The hand drives a coffee mill through this crank, and 30 N at its knob should give at least 2.4 N m at the shaft. Height zero is the top of a 16 mm washer on the upright shaft. Above it the shaft has a 6.35 mm square, 8.4 mm over its turned corners and 17 mm long. A 0.5 mm keyed leaf spring and a nut 16.4 mm across clamp down on the crank, and the leaf hangs 12 mm or more from the axis, 50 degrees from the arm. The knob, 24 mm across, spins on a pin whose 5.44 mm tail is to be riveted into the crank. Parked, the knob must lie within a 15.5 mm radius centred 80.6 mm from the axis. The dome under the arm reaches -18 mm at most, and knuckles need 50 mm above it. A jam brings 100 N, 16 mm above the knob's seat. Traditional look, dry kitchen, 10,000 a year.

Torque asks for a radius of 80 mm or more, and the parking place allows 84 mm at most, so the crank is 81.5 mm. The arm climbs steeply beside the hub and then runs level. That puts the underside of the knob's eye 32.2 mm above the washer, 50 mm over the dome.

Zinc die casting gives the curved arm and its rope pattern in one piece. All sections are convex either side of one parting along the arm. The arm is 10 x 4.2 mm, and the rope on its back stiffens it.

The hub is 18 mm across, which clears the leaf, and 15 mm high. Its square hole is broached to 6.5 mm, and in a jam the flats see about 54 MPa. The top nut clamps the hub, so the 0.15 mm of play doesn't rattle.

The eye is 9.4 mm thick with a 5.5 mm hole. A countersink underneath takes the riveted tail flush.

The model, in FreeCAD:

```python
"""Crank."""

import FreeCAD as App
import Part
from FreeCAD import Vector
from math import acos, cos, pi, radians, sin, tan

HUB_SQUARE = 6.5                                # broached through the crank's hub
BROACHED = 0.15
SQUARE, CORNERS = HUB_SQUARE - BROACHED, 8.4    # the shaft's square, and the width over its turned corners; it keys washer, crank and leaf spring
HUB_D = 18
HUB_H = 15
HUB_FOOT_D, HUB_FOOT_H = 13, 0.8
CRANK_R = 81.5
ARM_FOOT, ARM_LEAN, ARM_Z, ARM_BEND, ARM_T = (19.2, 12), 15, 36.8, 8, 4.2
ARM_W = 10
ROPE = [(2, 6.4, 15), (7.5, 6.7, 15), (11, 6.8, 15), (14.5, 7, 15), (18, 7.1, 12), (21, 7.2, 10), (23.5, 7.3, 14), (26, 7.4, 20), (28.5, 7.4, 27),
        (31.2, 7.4, 35), *[(34 + 2.4 * k, 7.3 - 0.26 * k, 38) for k in range(18)]]
ROPE_GROOVE = 0.4
EYE_D, EYE_H, EYE_Z, BARREL = 12.6, 9.4, 32.2, 0.7
TAIL_D = 5.5
RIVET_D = 7.5

Y = Vector(0, 1, 0)


def keyhole(play):
    side = SQUARE + play
    square = Part.makeBox(side, side, HUB_H, Vector(-side / 2, -side / 2, 0))
    return square.common(Part.makeCylinder((CORNERS + play) / 2, HUB_H))


def crank_blank():
    """The crank without its holes."""
    lean = radians(ARM_LEAN)
    half_bend = (radians(90) - lean) / 2
    corner = ARM_FOOT[0] + (ARM_Z - ARM_FOOT[1]) * tan(lean)
    setback = ARM_BEND * tan(half_bend)
    foot = Vector(ARM_FOOT[0], 0, ARM_FOOT[1])
    bend_start = Vector(corner - setback * sin(lean), 0, ARM_Z - setback * cos(lean))
    bend_middle = Vector(corner + setback - ARM_BEND * sin(half_bend), 0, ARM_Z - ARM_BEND + ARM_BEND * cos(half_bend))
    bend_end = Vector(corner + setback, 0, ARM_Z)
    path = Part.Wire([
        Part.LineSegment(foot, bend_start).toShape(),
        Part.Arc(bend_start, bend_middle, bend_end).toShape(),
        Part.LineSegment(bend_end, Vector(CRANK_R - 2, 0, ARM_Z)).toShape(),
    ])
    arm = path.makePipeShell([slot(foot, Vector(sin(lean), 0, cos(lean)).cross(Y))], True, False)

    # Root of the arm, hub and eye
    inset = ARM_W * tan(radians(4))
    root = Part.makeLoft([root_side(-ARM_W, inset), root_side(0, 0), root_side(ARM_W, inset)], True, True)
    wedge = Part.Face(Part.makePolygon([
        Vector(0, -2.7, 0), Vector(25, -6, 0), Vector(25, 6, 0), Vector(0, 2.7, 0), Vector(0, -2.7, 0),
    ])).extrude(Vector(0, 0, HUB_H))
    root = root.common(wedge)
    flanks = sorted(root.Faces, key=lambda face: face.CenterOfMass.y)
    root = root.makeFillet(1.5, flanks[0].Edges + flanks[-1].Edges)
    return (
        arm.fuse(rope(path))
        .fuse(root)
        .fuse(barrel(HUB_D, HUB_H - HUB_FOOT_H).translated(Vector(0, 0, HUB_FOOT_H)))
        .fuse(Part.makeCylinder(HUB_FOOT_D / 2, HUB_FOOT_H))
        .fuse(barrel(EYE_D, EYE_H).translated(Vector(CRANK_R, 0, EYE_Z)))
        .removeSplitter()
    )


def slot(centre, up):
    """The arm's section, its width along Y."""
    reach, thick = Y * ((ARM_W - ARM_T) / 2), up * (ARM_T / 2)
    a, b = centre - reach - thick, centre + reach - thick
    c, d = centre + reach + thick, centre - reach + thick
    return Part.Wire([
        Part.LineSegment(a, b).toShape(),
        Part.Arc(b, centre + Y * (ARM_W / 2), c).toShape(),
        Part.LineSegment(c, d).toShape(),
        Part.Arc(d, centre - Y * (ARM_W / 2), a).toShape(),
    ])


def root_side(y, inset):
    """The root's outline at y, drawn in by inset."""
    outline = [Vector(x, y, z) for x, z in [(4, 3.6), (13, 6), (21, 9.4), (22.5, HUB_H - 0.1), (4, HUB_H - 0.1)]]
    points = []
    for k, point in enumerate(outline):
        before = (point - outline[k - 1]).normalize()
        after = (outline[(k + 1) % len(outline)] - point).normalize()
        points.append(point + (after - before) * (inset / sin(before.getAngle(after))))

    # Round the lower outer corner
    p0, p1, p2, p3, p4 = points
    radius = 4 - inset
    before, after = (p2 - p1).normalize(), (p3 - p2).normalize()
    half = before.getAngle(after) / 2
    start = p2 - before * (radius * tan(half))
    middle = p2 + (after - before).normalize() * (radius / cos(half) - radius)
    end = p2 + after * (radius * tan(half))
    return Part.Wire([
        Part.LineSegment(p0, p1).toShape(),
        Part.LineSegment(p1, start).toShape(),
        Part.Arc(start, middle, end).toShape(),
        Part.LineSegment(end, p3).toShape(),
        Part.LineSegment(p3, p4).toShape(),
        Part.LineSegment(p4, p0).toShape(),
    ])


def point_and_way(path, along):
    """The point at a length along the path, and the path's direction there."""
    for edge in path.OrderedEdges:
        if along <= edge.Length:
            break
        along -= edge.Length
    parameter = edge.getParameterByLength(along)
    return edge.valueAt(parameter), edge.tangentAt(parameter)


def rope(path):
    """The rope on the arm's back: slanted sections that swell between the grooves."""
    sections = []
    flat = acos(0.7)
    for start, end in zip(ROPE, ROPE[1:]):
        for share, sunk in ((0, ROPE_GROOVE), (0.25, 0), (0.75, 0)):
            along, height, slant = (a + share * (b - a) for a, b in zip(start, end))
            point, way = point_and_way(path, along)
            radius = (height + 1) / 2
            up = way.cross(Y)
            centre = point + up * (height - radius)
            rise = up * cos(radians(slant)) - way * sin(radians(slant))
            tall = (radius - sunk) / cos(radians(slant))
            ellipse = Part.Ellipse(centre - rise * tall, centre + Y * (0.82 * radius - sunk), centre)
            arc = ellipse.toShape(flat, 2 * pi - flat)
            chord = Part.LineSegment(ellipse.value(2 * pi - flat), ellipse.value(flat)).toShape()
            sections.append(Part.Wire([arc, chord]))
    return Part.makeLoft(sections, True, True)


def barrel(d, h):
    bottom, top = Vector(d / 2 - BARREL, 0, 0), Vector(d / 2 - BARREL, 0, h)
    profile = Part.Wire([
        Part.LineSegment(Vector(0, 0, 0), bottom).toShape(),
        Part.Arc(bottom, Vector(d / 2, 0, h / 2), top).toShape(),
        Part.LineSegment(top, Vector(0, 0, h)).toShape(),
        Part.LineSegment(Vector(0, 0, h), Vector(0, 0, 0)).toShape(),
    ])
    return Part.Face(profile).revolve(Vector(0, 0, 0), Vector(0, 0, 1), 360)


eye = Vector(CRANK_R, 0, EYE_Z)
result = (
    crank_blank()
    .cut(keyhole(BROACHED))
    .cut(Part.makeCylinder(TAIL_D / 2, EYE_H, eye))
    .cut(Part.makeCone(RIVET_D / 2, 0, RIVET_D / 2, eye))
)
Part.show(result)
```
